- Purpose: tells a robot's control that its turntable stands square to the body. Two flags, half a turn apart, pass one fixed sensor.
- The flag hangs under an aluminium disc 12 mm thick. Datum: the disc's underside.
- Sensor: inductive, 12 mm across, range 4 mm on steel. It looks up from 5 mm below the datum, 216 mm from the turning axis.
- The flag also sweeps over a gear whose screw head comes up to 4.6 mm below the datum.
- The disc turns at up to 85° a second.
- No load; dry, indoors.
- 600 a year.

An inductive sensor sees steel from farthest away, and aluminium from only about 0.4 of that, here 1.6 mm. The aluminium disc, 5 mm away, lies beyond its range, so a steel plate makes a clear signal. I laser cut it from 3 mm DC01 and zinc plate it.

The thickness sets both gaps. At 3 mm the sensor switches across 2 mm, half its range, and the gear's screw head passes 1.6 mm below. The two M3 screws are countersunk from below, because a raised head would use up most of the 2 mm over the sensor.

The flag is 20 mm wide along the radius, which covers the 12 mm sensor face with 4 mm to spare on each side. It is 40 mm long in the direction of travel. At 85° a second it moves 0.32 m/s, so the signal lasts about 125 ms. That is 10.6° of turn, so the signal alone does not show that the turntable is square: the control must take the middle between its two edges. The two screws sit 24 mm apart along its length and keep it from twisting.

CAD program (CadQuery, mm):

```python
"""Home flag. Its lower face, toward the sensor, lies on z = 0; the disc's underside, the datum, is at z = 3. x runs along the radius."""

import cadquery as cq

CLEAR = {3: 3.4, 4: 4.5, 5: 5.5, 6: 6.6, 8: 9, 10: 11}  # ISO 273, medium
SINK = 2.24  # head of an ISO 10642 screw, in diameters
FLAG_T, FLAG_HOLES = 3, [(0, 12), (0, -12)]

flag = (
    cq.Workplane("XY")
    .box(20, 40, FLAG_T, centered=(True, True, False))
    .edges("|Z")
    .fillet(3)
    .faces("<Z")
    .workplane(origin=(0, 0, 0))
    .pushPoints(FLAG_HOLES)
    .cskHole(CLEAR[3], SINK * 3, 90)
)

result = flag
```
